- Closed side of a cable tray tee, opposite the branch; 2,000 a year.
- Datum: middle of its length, at the base. Trays butt against it at ±381 mm.
- Neighbouring sides are 101.6 mm high, and their splice plates lie 3.2 mm behind the cable face.
- Bolt holes at each end, 10 mm: 19 mm in, at heights 28.6 and 79.4 mm; 44.4 mm in, at height 54 mm.
- Five 25.4 mm tubes enter square at 0, ±165.1 and ±330.2 mm, height 25.4 mm. Each is swelled in place to fill a 26 mm hole; its mouth flares at 90° to 29 mm and must end flush outside.
- Cover, clips and earth clamp need flat faces 25.4 mm wide, top and bottom, away from the cables.
- Worst load: 492 N down at the middle tube and 47 N at each other, carried at the ends.
- Outdoors, unpainted; must conduct earth faults.

The neighbours ask for a tall plain face with a ledge at top and bottom, all on one side. That is a channel: 101.6 mm high, 25.4 mm flanges, a 3.2 mm web, constant along its length. An extrusion gives this section directly, with 1 mm rounded corners, and is sawn to 762 mm.

Bending along its length is slight. The worst moment is about 106,000 N·mm; over a net 9,800 mm³ at the middle hole that is 11 MPa, against a yield of 170 MPa for 6063-T6. The rail is neither bent nor welded, so it can keep this temper.

All eleven holes are cut in one set-up, which keeps the tube pitch and the bolt patterns true to each other. The five tube holes are 26 mm, with 90° countersinks opening to 29 mm on the outer face. The flared mouths sink into them, and a splice plate can lie flat across. The metal stays bare, so clamps and plates make contact.

The model, in CadQuery:

```python
"""Straight rail."""

import cadquery as cq

INCH = 25.4
WIDTH = 9 * INCH  # NEMA VE 1 inside width, at all three openings
RADIUS = 10.5 * INCH  # cable face of the curved rails; tighter than the 12 in at which NEMA VE 1's radii begin
LENGTH = WIDTH + 2 * RADIUS
RUNG_Z = 1 * INCH
RUN_SETBACK = 2 * INCH  # from a run opening to its first rung
RUN_PITCH = (LENGTH - 2 * RUN_SETBACK) / 4
RUN_X = [i * RUN_PITCH for i in range(-2, 3)]
HEIGHT = 4 * INCH
FLANGE = 1 * INCH
WEB = INCH / 8  # web and flanges
CORNER = 1  # the extrusion die rounds every corner
SPLICE_D, SPLICE_Z, SPLICE_EDGE, SPLICE_STEP = 10, 54, 19, 1 * INCH
SPLICE = [(SPLICE_EDGE, SPLICE_Z - SPLICE_STEP), (SPLICE_EDGE, SPLICE_Z + SPLICE_STEP), (SPLICE_EDGE + SPLICE_STEP, SPLICE_Z)]
RUNG_HOLE = 26
SWAGE_D = 29  # over bead and flare


def channel(plane="XY"):
    """The rail's section: cable face on the plane's y axis, flanges toward -x."""
    section = (
        cq.Sketch()
        .polygon([
            (0, 0),
            (0, HEIGHT),
            (-FLANGE, HEIGHT),
            (-FLANGE, HEIGHT - WEB),
            (-WEB, HEIGHT - WEB),
            (-WEB, WEB),
            (-FLANGE, WEB),
            (-FLANGE, 0),
            (0, 0),
        ])
        .vertices()
        .fillet(CORNER)
    )
    return cq.Workplane(plane).placeSketch(section)


STRAIGHT_SPLICES = [(side * (LENGTH / 2 - s), z) for side in (-1, 1) for s, z in SPLICE]

# outer face of the web, between the flanges: local x is the rail's z, local y its x
web_face = cq.Workplane("ZX", origin=(0, WEB, 0))

rail = (
    channel(cq.Plane(origin=(0, 0, 0), xDir=(0, -1, 0), normal=(-1, 0, 0)))
    .extrude(LENGTH / 2, both=True)
    .copyWorkplane(web_face)
    .pushPoints([(z, x) for x, z in STRAIGHT_SPLICES])
    .hole(SPLICE_D)
    .copyWorkplane(web_face)
    .pushPoints([(RUNG_Z, x) for x in RUN_X])
    .cskHole(RUNG_HOLE, SWAGE_D, 90)
)

result = rail
```
